A rivet gun's clamp has to be mounted on a vertical slide, and the two hole patterns don't suit each other.
- Slide: face 84 x 76 mm, covered with sunk screw heads. M5 threads 25 to each side of the middle, 7 and 68 above the lower edge; two 4 mm dowels 34 to each side, 39 up.
- Clamp: rear face 40 mm wide and 37 high, in the middle of the slide and level with its lower edge. M5 threads in this face, 14.5 to each side, 7 and 30 up; two 4 mm dowels 14.5 to each side, 18.5 up. Its body hides these screws from the front, and is wider than the rear face only from 13 up.
- After a change each joint returns to within 0.05 mm at its dowels.
- A jammed rivet pushes the gun up with 500 N, 33.5 mm ahead of the clamp's rear face.
- 20 a year.

An adapter plate solves the access. The clamp is screwed on from behind at the bench, and the pair then goes onto the slide from the front. Each joint's heads are therefore sunk into the opposite face, and the plate is milled on both.

It is 6061, 84 x 76 mm to match the slide, and 12 thick. An M5 head sunk 5.5 mm leaves 6.5 mm under it from either side. The load doesn't test this. A jam gives 500 x 33.5 = 17 N m at the clamp, and its two lower screws take about 265 N each.

Repeatability comes from the dowels, not the screws. For each pair I ream one hole at 4.02 mm and make the other a slot that points to it. The play is under 0.02 mm in the hole and under 0.04 in the slot, inside the 0.05 asked, and an error in the dowels' spacing doesn't jam the joint. It still lets a long gun tilt slightly, so the gun's tip is checked after a change.

CAD program (CadQuery, mm):

```python
"""Tool plate."""

import cadquery as cq

PLATE_T, HEAD_W, SINK = 12, 84, 5.5
SLIDE_H = 76
TOOL_PLATE_SCREWS = [(y, z) for y in (-25, 25) for z in (7, 68)]
CLAMP_SCREWS = [(y, z) for y in (-14.5, 14.5) for z in (7, 30)]
SLIDE_DOWELS, CLAMP_DOWELS = [(-34, 39), (34, 39)], [(-14.5, 18.5), (14.5, 18.5)]
CLEAR = {3: 3.4, 4: 4.5, 5: 5.5, 6: 6.6, 8: 9, 10: 11}
CAP_HEAD = {3: 5.5, 4: 7, 5: 8.5, 6: 10, 8: 13, 10: 16}
SLIP = {4: 4.02, 5: 5.02}  # reamed for dowels that the piece comes off


def dowel_holes(body, points, d):
    """The first dowel stands in a reamed hole, the second in a slot that points to it."""
    return (
        body.faces(">X").workplane(origin=(0, 0, 0))
        .pushPoints(points[:1]).hole(SLIP[d])
        .faces(">X").workplane(origin=(0, 0, 0))
        .pushPoints(points[1:]).slot2D(1.5 + d + 0.04, d + 0.04).cutThruAll()
    )


plate = (
    cq.Workplane("XY", origin=(-PLATE_T, 0, 0))
    .box(PLATE_T, HEAD_W, SLIDE_H, centered=(False, True, False))
    .faces("<X").workplane(origin=(0, 0, 0))
    .pushPoints([(-y, z) for y, z in TOOL_PLATE_SCREWS])
    .cboreHole(CLEAR[5], CAP_HEAD[5] + 1, SINK)
    .faces(">X").workplane(origin=(0, 0, 0))
    .pushPoints(CLAMP_SCREWS)
    .cboreHole(CLEAR[5], CAP_HEAD[5] + 1, SINK)
)
for pair in (SLIDE_DOWELS, CLAMP_DOWELS):
    plate = dowel_holes(plate, pair, 4)

result = plate
```
